When a station's large arm grips a smaller one, three ramps round the grapple pin turn its hand into line. Design the ramp; three are needed a year.

- Datum: the seat on the grapple disc, and the pin's axis.
- The hand's notches take a ramp 22 mm wide. It is 70 mm high near the pin and falls to 16 mm at a radius of 120 mm.
- The pin's foot has a radius of 22 mm. The disc's raised rim begins at 125 mm.
- The disc has holes for M6 screws from behind, at radii of 45 and 95 mm; 12 mm of each screw stands out of the seat.
- A spacewalker may push with 978 N from any side, at the top.
- Edges that a glove can meet need a 3 mm radius.
- Vacuum, sun and shade.

A sideways push at the top is the hard case: 978 N x 70 mm = 68 N m, trying to tip a foot only 22 mm wide. About its edge, 11 mm from the screws, this pulls 3.1 kN on each of the two M6, within what a tightened M6 holds. The bending stress at the foot is only 9 MPa, so 6061-T6 is enough.

The ramp starts at a radius of 26 mm, 4 mm clear of the pin, and ends 5 mm short of the rim. A curve of 110 mm radius leads from the high end to the low one, so the hand meets no step.

Three pieces are soon milled from plate, in two set-ups that also round the edges to 3 mm. The foot's edges stay square, because rounding them would shorten the 11 mm lever. The M6 threads are 14 mm deep, 2 mm more than the screws reach.

The model, in CadQuery:

```python
"""Grapple cam."""

import cadquery as cq

PITCH = {3: 0.5, 4: 0.7, 5: 0.8, 6: 1, 8: 1.25, 10: 1.5, 16: 2}
GLOVE_R = 3  # the station's radius for bare plate edges that a spacewalker's glove can meet


def drill(body, places, d, depth):
    return body.cut(cq.Workplane("XY").pushPoints(places).circle(d / 2).extrude(depth))


def tap(body, places, m, depth):
    """Tapped holes; a blind one is drilled 2.5 pitches deeper than its thread."""
    body = drill(body, places, m, depth)
    return drill(body, places, round(m - PITCH[m], 1), depth + 2.5 * PITCH[m])


GRAPPLE_CAM_R = (26, 120)
GRAPPLE_CAM_H = 70
GRAPPLE_CAM_T = 22
GRAPPLE_CAM_SCREWS = (45, 95)


def make_grapple_cam():
    """One of three ramps that turn the main arm's hand into line."""
    inner, outer = GRAPPLE_CAM_R
    cam = (
        cq.Workplane("XZ")
        .moveTo(inner + 14, GRAPPLE_CAM_H)
        .lineTo(inner, GRAPPLE_CAM_H)
        .lineTo(inner, 0)
        .lineTo(outer, 0)
        .lineTo(outer, 16)
        .radiusArc((inner + 14, GRAPPLE_CAM_H), -110)
        .close()
        .extrude(GRAPPLE_CAM_T / 2, both=True)
        .edges("|Y and (not <Z)")
        .fillet(2 * GLOVE_R)
        .faces("|Y")
        .edges("not <Z")
        .fillet(GLOVE_R)
    )
    return tap(cam, [(r, 0) for r in GRAPPLE_CAM_SCREWS], 6, 14)


result = make_grapple_cam()
```
